A cable reel hangs outside the end of an industrial cart on a welded bracket. This part holds the shaft's rear bearing and ties it to the bracket.

From the reel's axis, looking along it, with the cart to the right:
- The bracket's base plate lies 535 mm below. Its back plate stands 710 mm to the right and reaches up to 80 mm below the axis.
- The bearing is a UCF210 flange unit: 143 mm square, four M14 bolts on a 111 mm square.
- The 50 mm shaft arrives from above with gearbox and both bearings already on it.
- The gearbox's torque stay is held by an M16 bolt 170 mm below the axis. The cable's pull turns the gearbox with 150 N m, and its coupling and motor, 23 kg hung 0.34 m to the right, add 77 N m the same way: 227 N m / 0.17 m = 1.3 kN.
- The slip ring's leg is held by an M8 screw 150 mm to the right.
- Bearing load is under 1 kN. The reel's weight, about 2.4 kN, hangs on the bracket.

Six a year, used indoors.

The loads are small, so stiffness and easy fitting decide. One 15 mm S235 plate serves as both bearing post and side gusset. It is profile-cut and welded along the base and the back plate.

The bearing head is 190 mm wide and ends 85 mm above the axis. A slot 64 mm wide opens it from the top, so the shaft drops in with its gearbox and bearings already mounted. The M14 threads are cut in the plate beside the slot, about one diameter long.

From the head the edge slopes down to the level of the back plate's top, and the plate then meets the back over its full 455 mm. If this plate alone held the reel, 2.4 kN × 0.71 m = 1.7 kN m would give about 3 MPa there.

A 17.5 mm hole passes the stay's M16 bolt, and an M8 thread takes the slip ring's leg.

CAD program (CadQuery, mm):

```python
"""Rear post."""

import cadquery as cq

LENGTH = 10000
RAIL_TOP, CLEARANCE = 25, 40
BOTTOM_T = 20
BOTTOM_Z = RAIL_TOP + CLEARANCE
WEB_Z = BOTTOM_Z + BOTTOM_T
INSET = 100
END_Y = LENGTH / 2 - INSET
REEL_Y = -5630
REEL_Z = 640
POST_T = 15
POST_SLOT = 64
UNIT_BOLTS = 111
REEL_STAY = 170
RING_STAY = 150
BASE_T = 20
BASE_Z = WEB_Z + BASE_T
BACK_T = 20
BACK_TOP = 560


POST_FOOT, POST_TOP, BACK_AT, BACK_HEAD = BASE_Z - REEL_Z, 85, -END_Y - BACK_T - REEL_Y, BACK_TOP - REEL_Z


def post(outline):
    """A bearing post about the reel's axis, slotted from above for the shaft."""
    return (
        cq.Workplane("XY")
        .polyline(outline)
        .close()
        .extrude(POST_T)
        .faces(">Z")
        .workplane(origin=(0, 0, 0))
        .center(0, POST_TOP / 2)
        .slot2D(POST_TOP + POST_SLOT, POST_SLOT, 90)
        .cutBlind(-POST_T)
        .faces(">Z")
        .workplane(origin=(0, 0, 0))
        .rarray(UNIT_BOLTS, UNIT_BOLTS, 2, 2)
        .hole(14)
    )


def make_rear_post():
    return (
        post([(-95, POST_FOOT), (BACK_AT, POST_FOOT), (BACK_AT, BACK_HEAD), (400, BACK_HEAD), (95, POST_TOP), (-95, POST_TOP)])
        .faces(">Z")
        .workplane(origin=(0, 0, 0))
        .pushPoints([(0, -REEL_STAY)])
        .hole(17.5)
        .faces(">Z")
        .workplane(origin=(0, 0, 0))
        .pushPoints([(RING_STAY, 0)])
        .hole(8)
    )


result = make_rear_post()
```
